- Holds a drone's landing gear tube against the flat underside of the aircraft.
- Datum: the tube's axis. The tube is 12 mm across, so the flat face lies 6 mm from the axis.
- Two M4 threads behind that face, 16 mm to either side of the axis, in one line across the tube. Button-head screws, heads 7.6 across.
- The tube must neither slide nor turn, although its diameter varies a little.
- Load: when the aircraft lands at 3 g on one skid, the tube levers about the near clamp and pulls the far one off the face with about 280 N.
- Grass, mud and rain; the gear comes off for repair.
- Needed: 240 a year, four per aircraft.

The pull of 280 N goes into two screws, 140 N each, so a saddle with two ears is enough. I mill the outline from flat 6061-T6 bar, then drill the two holes in a jig, tumble and anodise.

The saddle has the tube's own 6 mm radius and a 4 mm wall, and is 12 mm wide along the tube. The ears stop 0.3 mm short of the flat face. Without that gap they could land first and leave a slightly thin tube loose; with it, the screws press on any tube down to 11.7 mm.

Each ear is 4 mm thick too, but the wall beside the tube lies further from the screw, so its 12 × 4 mm is the weakest section. Its middle lies 8 mm from the screw, so 140 N bends it by 1,120 N mm, or 35 MPa, on top of the screw's own tension. That tension is the larger load, and it sets the wall: at only 0.6 N m an M4 pulls with about 750 N, which would bend a 2.5 mm wall to 525 MPa, and 6061-T6 yields at about 276 MPa. In the 4 mm wall the same pull makes 188 MPa in bending and 16 MPa in plain tension, together 204 MPa, and at most 242 MPa in the landing. At about 0.8 N m the wall would yield, so the screws are set to 0.6 N m with a torque driver, after a repair too.

The root radius is 2 mm. It ends 12.0 mm from the axis, just short of the screw head's edge at 12.2 mm, so the head sits flat.

CAD program (OpenSCAD, mm):

```openscad
// Arch clamp.

$fn = 96;

CLEAR_M4 = 4.5;  // clearance hole
ARCH_D = 12;
CLAMP_W = 12;
CLAMP_L = 42;
CLAMP_WALL = 4;  // the wall bears M4 screws set to 0.6 N m
CLAMP_EAR_T = 4;
CLAMP_GAP = 0.3;
CLAMP_SCREW_Y = 16;
CLAMP_ROOT = 2;

// The saddle across the tube, whose axis is the origin; y points away from the flat face.
module clamp_outline() {
    foot = CLAMP_GAP - ARCH_D / 2;
    r = ARCH_D / 2;

    difference() {
        union() {
            circle(r + CLAMP_WALL);
            translate([-(r + CLAMP_WALL), foot])
                square([2 * (r + CLAMP_WALL), -foot]);
            translate([-CLAMP_L / 2, foot])
                square([CLAMP_L, CLAMP_EAR_T]);
        }
        translate([-CLAMP_L / 2, foot - ARCH_D])
            square([CLAMP_L, ARCH_D]);
        circle(r);
        translate([-ARCH_D / 2, -ARCH_D])
            square(ARCH_D);
    }

    // roots of the ears
    root_y = foot + CLAMP_EAR_T + CLAMP_ROOT;
    root_x = sqrt(pow(r + CLAMP_WALL + CLAMP_ROOT, 2) - pow(root_y, 2));
    for (side = [-1, 1]) {
        centre = [side * root_x, root_y];
        touch = centre * (r + CLAMP_WALL) / (r + CLAMP_WALL + CLAMP_ROOT);
        difference() {
            polygon([touch, [side * (r + 1), foot + 1], [centre[0], foot + 1], centre]);
            translate(centre)
                circle(CLAMP_ROOT);
        }
    }
}

difference() {
    linear_extrude(CLAMP_W, center = true)
        clamp_outline();
    for (x = [-CLAMP_SCREW_Y, CLAMP_SCREW_Y])
        translate([x, 0, 0])
            rotate([90, 0, 0])
                cylinder(h = 2 * ARCH_D, d = CLEAR_M4, center = true);
}
```
